- Joins a robot's upper arm tube to a joint, so that the joint can be taken off from outside.
- Datum: the seam's plane, z = 0, +z toward the tube.
- Tube: 6061, 86 mm outside, 4 mm wall, its end at z = 32.1 and bored to 80 mm for 2 mm.
- Joint's flange: 91 mm across, its face at z = -0.1, with sixteen V hollows that reach z = -2, flanks at 30° to the seam. One hollow is wider and has a keyway 3 mm wide that reaches z = -4.8.
- Two clamp halves grip behind both flanges on 30° faces; they reach z = 6.7 and 112.6 mm across.
- A rubber band, 115.2 mm across, covers the clamp and needs a shoulder at z = 7.1.
- Wires pass through the middle.
- Load: bending, both ways: 150 Nm from the joint's motor, and up to 240 Nm when its brake catches the moving arm and slips.
- 8,000 a year.

The piece has to weld to a 6061 tube, so it is 6061 too, rough-turned as a ring. Flange and teeth are finished only after welding, which takes the weld's distortion out of the seam. A pilot 1.9 mm long enters the tube's counterbore, centres it and backs the weld. There about 3 mm of wall remain, and the brake's 240 Nm give 15 MPa, low even for softened metal.

From the tube's 86 mm the outside flares over 14 mm to a shoulder 115.2 mm across, which hides the clamp and carries the band's edge. An 8 mm radius blends the flare into the tube. The bore runs straight through at 78 mm.

The sixteen teeth are cut off at 1.4 mm, so they seat on their flanks and never on the hollow's floor. The wide one stands clear at its flanks and only clocks the seam. Its key, 2.6 mm wide and 4.5 mm high, holds the flanges apart if they meet at a wrong angle, so the clamp won't go on.

CAD program (CadQuery, mm):

```python
"""Upper tube flare."""

import math
import cadquery as cq

SLIP = 0.02
NECK, FACE_GAP, PEAK_WIDTH, V_DEPTH, FLANGE_WALL = 7.1, 0.1, 2.9, 3, 6.5
FLANK = math.tan(math.radians(30))
TEETH, TOOTH_APEX, TOOTH_TOP, KEY_TOOTH = 16, 2, 1.4, 1.5  # the wide tooth only clocks the seam: its flanks stand 0.3 clear
KEY = (2.6, 4.5)  # width and height; wrongly clocked, the flanges stand too far apart for the clamp


class WIDE:  # the five seams from foot to elbow
    r, peak = 57.6, 45.5


UPPER_R = 43
UPPER_FLARE = 14
UPPER_WALL = 4
FLARE_LAND = 3
FLARE_BLEND = 8
WELD_STUB, WELD_PILOT = 8, (1, 2)  # drawn tubes with rough-turned ends, orbital TIG welded, then machined as one and anodised


def turned(*points):
    """A half section through (radius, height) points, revolved."""
    return cq.Workplane("XZ").polyline(points).close().revolve(360, (0, 0, 0), (0, 1, 0))


def v_flange(seam):
    """From the bore over the face and the 30 degree back to the neck's root."""
    bore, p = seam.peak - FLANGE_WALL, seam.peak
    return [(bore, FACE_GAP), (p, FACE_GAP), (p, PEAK_WIDTH), (p - V_DEPTH, PEAK_WIDTH + V_DEPTH * FLANK), (p - V_DEPTH, NECK)]


def key_collar(seam):
    """The turned steps from which key and teeth are milled."""
    bore, p = seam.peak - FLANGE_WALL, seam.peak
    return turned(
        (bore, -FACE_GAP), (p, -FACE_GAP), (p, TOOTH_TOP), (p - V_DEPTH, TOOTH_TOP), (p - V_DEPTH, KEY[1]), (bore, KEY[1])
    )


def teeth(seam):
    """Face teeth that stand up through a seam's plane. The first is wider, and has a square key."""
    top, base, bore = TOOTH_TOP, -FACE_GAP, seam.peak - FLANGE_WALL
    crown = cq.Workplane("XY", origin=(seam.peak - FLANGE_WALL / 2, 0, 0)).box(
        FLANGE_WALL + 2, *KEY, centered=(True, True, False)
    )
    for k in range(TEETH):
        key = KEY_TOOTH / 2 if k == 0 else 0
        wide, slim = (key + (TOOTH_APEX - z) / FLANK for z in (base, top))
        tooth = (
            cq.Workplane("YZ", origin=(bore - 2, 0, 0))
            .polyline([(-wide, base), (wide, base), (slim, top), (-slim, top)])
            .close()
            .extrude(FLANGE_WALL + 3)
        )
        crown = crown.union(tooth.rotate((0, 0, 0), (0, 0, 1), 360 * k / TEETH))
    return crown.intersect(key_collar(seam))


def weld_pilot(r, wall, at):
    """A tube end's side of the butt weld: from the outside over the pilot, which backs the weld, to the bore."""
    pilot, tip = r - wall + WELD_PILOT[0] - SLIP, at + WELD_PILOT[1] - 0.1
    return [(r, at), (pilot, at), (pilot, tip - 0.3), (pilot - 0.15, tip), (r - wall, tip)]


def make_tube_flare(seam, r, wall, flare):
    root = NECK + FLARE_LAND + flare
    body = turned(
        *v_flange(seam),
        (seam.r, NECK),
        (seam.r, NECK + FLARE_LAND),
        (r, root),
        *weld_pilot(r, wall, root + WELD_STUB),
    )
    body = body.edges(cq.selectors.NearestToPointSelector((0, 0, root))).fillet(FLARE_BLEND)
    return body.union(teeth(seam).rotate((0, 0, 0), (1, 0, 0), 180))


result = make_tube_flare(WIDE, UPPER_R, UPPER_WALL, UPPER_FLARE)
```
